- Keeps a shaft nut from working loose inside a pump, where nobody can see or reach it.
- It sits between the nut and an impeller hub, 92 mm across with a 50 mm bore.
- Shaft: M48 x 1.5 thread, with a lengthwise slot 6 mm wide whose floor is 22.5 mm from the axis.
- Nut: 66 mm across, with two flats 60 mm apart. It may come to rest at any angle to the slot.
- Room: a fixed 70 mm bore surrounds the nut, and at most 1.5 mm may be added between nut and hub.
- It turns at up to 1,750 rpm in water and damp air.
- Fitted with hand tools; a new one at each overhaul. 150 a year.

The lock has to join a slot at a fixed angle to a flat at any angle. A thin washer does both: a tab fixes it to the shaft, and its rim is bent up after tightening, wherever a flat has stopped.

It is laser cut from 1 mm stainless 304 and tumbled. The steel stands the water, bends cold under a punch and keeps within the 1.5 mm allowed.

The bore is 48.4 mm, to pass over the thread. The tab is 5.7 mm wide for the 6 mm slot and reaches to 22.7 mm from the axis, just above the slot's floor. The outside is 66 mm, like the nut, so 2 mm stays free in the surrounding bore. At a flat, that leaves a segment 3 mm high and about 27 mm long to bend up. The rim is plain all round, so there is always metal where the flat stands.

The model, in CadQuery:

```python
"""Nut lock. Its tab lies in the shaft's slot; its rim is bent up wherever the nut's flat comes to stand"""

import math
import cadquery as cq

LOCK_T = 1
NUT_THREAD = 48
NUT_D = 66
NUT_FLATS = 60
TAB_W = 6
LOCK_FLOOR = 22.5
bent = True

lock = (
    cq.Workplane("XY")
    .circle(NUT_D / 2)
    .circle(NUT_THREAD / 2 + 0.2)
    .extrude(LOCK_T)
)
tab = (
    cq.Workplane("XY")
    .center(0, LOCK_FLOOR + 0.2 + 4 / 2)
    .rect(TAB_W - 0.3, 4)
    .extrude(LOCK_T)
)
lock = lock.union(tab)

if bent:
    flat = cq.Workplane("XZ", origin=(0, -NUT_FLATS / 2, 0))
    half_chord = math.sqrt((NUT_D / 2) ** 2 - (NUT_FLATS / 2) ** 2)
    rim = (
        flat.moveTo(-half_chord, 0)
        .threePointArc((0, (NUT_D - NUT_FLATS) / 2), (half_chord, 0))
        .close()
        .extrude(LOCK_T)
    )
    lock = lock.cut(flat.rect(2 * NUT_D, 4 * LOCK_T).extrude(NUT_D)).union(rim)

result = lock
```
